- At a robot's elbow, the cables and hoses that feed the welding gun plug in here, so that a worn set can be changed alone.
- It stands upright on a flat bracket 10 mm thick.
- It carries these bought connectors:
  - one 500 V weld supply housing with the earth on its metal frame, cut-out 35 × 60 mm, four M4 screws at 32 × 83 mm;
  - two water unions, thread M26 × 1.5, with 30 mm lock nuts behind;
  - two feed-throughs, for the gun motor's power and its encoder, that screw in by an M25 × 1.5 thread.
- Behind the weld housing, and centred on it, a gasketed box 64 × 100 mm covers the live ends. Its four screws come through from the front at 53 × 68 mm.
- A leaking union must not wet the live box.
- Someone may tug a cable with 200 N.
- Dusty hall, some spray. 400 a year.

It is a flat plate with many openings, so I laser-cut it from S235, then drill, tap and paint it: 168 × 120 mm and 10 mm thick.

Painted all over, the plate and the box could be cut off from earth, and a loose core would then put 500 V on them. So before painting, the front is masked under the weld housing and in a 9 mm spot round each of the four box screws, and the M4 threads are plugged. I ask the box's designer to keep paint out of its four M4 threads too. With a serrated washer under each M4 head, the screws then tie plate and box to the earth on the housing's frame. A film of grease keeps the bare steel from rusting in the spray.

The thickness comes from the foot. Two M6 screws come up through the bracket into the plate's lower edge, and 10 mm leaves 2 mm of steel on each side of the thread. A 200 N tug at the topmost connector, 98 mm up and outside the screws, prys over half the thickness and pulls the nearer screw with about 4.6 kN, which a class 12.9 M6 holds. The same thickness gives the feed-throughs more than six turns of thread.

The weld housing sits in the middle. The two unions stand one above the other 61 mm to one side, in 26.5 mm holes, so a drip falls past the box and not on it. Their nuts still clear the box by more than 11 mm. The motor's feed-throughs take the other side.

CAD program (CadQuery, mm):

```python
"""Junction plate. Y points down: the edge that stands on the bracket is at y = 60. The front, where the gun's cables plug in, is at z = 10."""

import math
import cadquery as cq

PITCH = {4: 0.7, 6: 1}
CLEARANCE = {4: 4.5}  # ISO 273, medium

INLET_SIZE = (60, 83)  # housing 10B: length of the cut-out, pitch of the screws
INLET_W = 35
UNION_THREAD = (26, 1.5)
OUTRIGGER_T = 10
JUNCTION_SIZE, JUNCTION_T = (168, 120), 10
JUNCTION_SCREW_D, JUNCTION_SCREW_LENGTH = 6, 20
JUNCTION_SCREWS = [(-45, 0), (45, 0)]
JUNCTION_INLET = (0, -4)
JUNCTION_UNIONS, COUPLERS = ([(x, y) for y in (-38, 4)] for x in (-61, 61))
COUPLER_THREAD = (25, 1.5)

plate = (
    cq.Workplane("XY")
    .box(*JUNCTION_SIZE, JUNCTION_T, centered=(True, True, False))
    .edges("|Z")
    .fillet(8)
)
window = (
    cq.Workplane("XY")
    .box(INLET_W, INLET_SIZE[0], JUNCTION_T, centered=(True, True, False))
    .edges("|Z")
    .fillet(3)
    .translate((*JUNCTION_INLET, 0))
)

# The M4 screws earth plate and box, each with a serrated washer under its head. Before painting, their threads are plugged, and the front is masked under the weld housing and 9 mm across round each box screw.
plate = (
    plate.cut(window)
    .faces(">Z")
    .workplane(origin=(0, 0, JUNCTION_T))
    .pushPoints(JUNCTION_UNIONS)
    .hole(UNION_THREAD[0] + 0.5)
    .pushPoints(COUPLERS)
    .hole(COUPLER_THREAD[0])
    .center(*JUNCTION_INLET)
    .rarray(32, INLET_SIZE[1], 2, 2)
    .hole(4)
    .rarray(53, 68, 2, 2)
    .hole(CLEARANCE[4])
)

# Tapped holes in the edge that stands on the bracket
pitch = PITCH[JUNCTION_SCREW_D]
thread_depth = math.ceil(JUNCTION_SCREW_LENGTH - OUTRIGGER_T + 2 * pitch)
edge = cq.Workplane("XZ", origin=(0, JUNCTION_SIZE[1] / 2, JUNCTION_T / 2)).pushPoints(JUNCTION_SCREWS)
threads = edge.circle(JUNCTION_SCREW_D / 2).extrude(thread_depth)
cores = edge.circle((JUNCTION_SCREW_D - pitch) / 2).extrude(thread_depth + 3 * pitch)

result = plate.cut(threads).cut(cores)
```
